Coolant reaches a finned copper plate from above. This part spreads it over the fins and keeps it from slipping past them.

- Datum: the fin tips, z up. The field is 58 mm along the fins and 39.6 across, with 49 gaps of 0.4 that span 38.8.
- Supply comes from a chamber 14 x 36 mm, corner radius 4, long across the fins. It begins at z 3.85.
- An O-ring of 2.5 mm cord lies round the chamber's mouth in a rebate 20.4 x 42.4 mm, roof at z 3.85. It needs 20 to 30% squeeze against this part, and holds it down.
- Outside the rebate the ceiling is at z 2.25. Coolant returns round the fins in a space 67 x 47 mm, which must stay open at both fin ends and along both sides.
- The part is laid on the loose ring with the body upside down, before the plate goes on.
- 1.2 l/min of water and glycol at up to 60 °C; the whole block may lose 0.05 bar.
- 2,000 a year.

Four funnels with thin ribs between them suit moulding. PPS with 40% glass keeps its size in hot glycol.

- **Deck:** 52 x 43 x 2 mm, flat on the fin tips. It leaves 3 mm of fin open at each end, and its 43 mm just covers the ring's rebate. At 2 thick it leaves a gland of 1.85, so the ring is squeezed 26%.
- **Nozzles:** throats of 1 x 6.5 mm total 26 mm², which gives 0.8 m/s, or about 0.003 bar of jet pressure. Mouths of 11 x 7.3 mm lead the coolant in smoothly.
- **Slit:** 4 x 38.8 x 1 mm under all four throats, so the gaps between and beyond them are fed too.
- **Spigot:** 0.25 play in the chamber. On the unsqueezed ring its 2.5 mm would only just reach the chamber's edge. A lip 0.5 higher enters it and centres the part.

Walls have 1° of draft, and the nozzles draw along one axis.

The part in CadQuery (millimetres):

```python
"""Distributor. A deck that lies on the fin tips, with four bell-mouthed nozzles over one slit."""

import cadquery as cq

FIN = 0.4
FIN_PITCH = 0.8
FINS = 50
INLET_L = 14
INLET_W = 36
INLET_R = 4
LAND = 1.5
DECK_L, DECK_W, DECK_T, SPIGOT_H, DRAFT, DECK_PLAY = 52, 43, 2, 2.5, 1, 0.25  # distributor
LIP_H, LIP_T = 0.5, 1  # a lip on its spigot finds the inlet chamber before the ring is squeezed
NOZZLES, NOZZLE_PITCH, SLIT_W, SLIT_H, SLIT_R = 4, 8.4, 4, 1, 0.5
THROAT, WAIST, MOUTH = (1, 6.5, 0.4), (5, 6.9, 1.6), (11, 7.3, 2.5)  # a nozzle's sections
FIELD_W = (FINS - 1) * FIN_PITCH + FIN
SLIT_L = FIELD_W - 2 * FIN


def level(z):
    return cq.Workplane("XY", origin=(0, 0, z))


def rounded(length, width, radius):
    """A rounded rectangle about the origin."""
    return cq.Sketch().rect(length, width).vertices().fillet(radius).reset()


def grown(length, width, radius, by):
    """Sizes of a rounded rectangle that lies so far outside another."""
    return length + 2 * by, width + 2 * by, radius + by


def outline(z, length, width, radius):
    """The wire of a rounded rectangle at a height."""
    wire = level(z).rect(length, width).val()
    return wire.fillet2D(radius, wire.Vertices())


top = DECK_T + SPIGOT_H
deck = level(0).placeSketch(rounded(DECK_L, DECK_W, LAND)).extrude(DECK_T, taper=DRAFT)
spigot = (
    level(DECK_T)
    .placeSketch(rounded(*grown(INLET_L, INLET_W, INLET_R, -DECK_PLAY)))
    .extrude(SPIGOT_H + LIP_H, taper=DRAFT)
)
distributor = (
    deck.union(spigot)
    .edges(
        cq.selectors.BoxSelector(
            (-INLET_L / 2, -INLET_W / 2, DECK_T - 0.1),
            (INLET_L / 2, INLET_W / 2, DECK_T + 0.1),
        )
    )
    .fillet(0.5)
)

# the recess inside the lip narrows downwards
recess = (
    level(0)
    .placeSketch(rounded(*grown(INLET_L, INLET_W, INLET_R, -DECK_PLAY - LIP_T)))
    .extrude(LIP_H, taper=DRAFT)
    .rotate((0, 0, 0), (1, 0, 0), 180)
    .translate((0, 0, top + LIP_H))
)
slit = level(0).placeSketch(rounded(SLIT_W, SLIT_L, SLIT_R)).extrude(SLIT_H, taper=DRAFT)
distributor = distributor.cut(recess).cut(slit)

nozzle = cq.Workplane(
    obj=cq.Solid.makeLoft(
        [
            outline(SLIT_H, *THROAT),
            outline((SLIT_H + top) / 2, *WAIST),
            outline(top, *MOUTH),
        ]
    )
)
for n in range(NOZZLES):
    distributor = distributor.cut(
        nozzle.translate((0, (n - (NOZZLES - 1) / 2) * NOZZLE_PITCH, 0))
    )

result = distributor
```
